We need a cross rib for the inside of a welded box girder. The girder's two webs stand 280 mm apart, face to face, and its flanges 475 mm apart. The rib is welded to the top flange and one web; then the other web goes on and is welded to it, and the bottom flange closes the box last. Fillet seams run along the inside corners at the top flange, and the closed box must be able to breathe from bay to bay.

At the worst place a lifting cylinder hangs outside the girder, and the rib passes its moment of 25 kN m, in the rib's own plane, from one web to the other. The girder is steel that yields at 235 MPa and is painted outside after welding. Sixteen go into each cart: 960 a year.

The rib is a flat plate that fills the box, 280 x 475 mm, so it bears on both webs over nearly their full height. I take mild steel S235, which welds readily to the girder, and cut it by laser: the outline is all there is to make.

The four corners are cut off by 25 mm. That clears the seams in the girder's corners, and leaves openings through which air passes from bay to bay.

The cuts shorten the edges at the webs to 425 mm, and this is the weakest section. At 10 mm thick its modulus is 10 x 425² / 6 = 301,000 mm³, so 25 kN m gives 83 MPa, about a third of yield. The plate is symmetrical and can't be put in the wrong way round.

The model, in CadQuery:

```python
"""Girder rib. The snipes clear the web seams and vent the girder"""

import cadquery as cq

FRAME_W = 1780
FRAME_BOTTOM = 75
FRAME_TOP = 580
GIRDER_W, FLANGE_T, WEB_T, LIP = 330, 15, 10, 15
WEB_OUT, WEB_IN = FRAME_W / 2 - LIP, FRAME_W / 2 - GIRDER_W + LIP  # the webs' open faces
WEB_LOW, WEB_HIGH = FRAME_BOTTOM + FLANGE_T, FRAME_TOP - FLANGE_T
SNIPE = 25

result = (
    cq.Workplane("XY")
    .rect(WEB_OUT - WEB_IN - 2 * WEB_T, WEB_HIGH - WEB_LOW)
    .extrude(WEB_T)
    .edges("|Z")
    .chamfer(SNIPE)
)
```
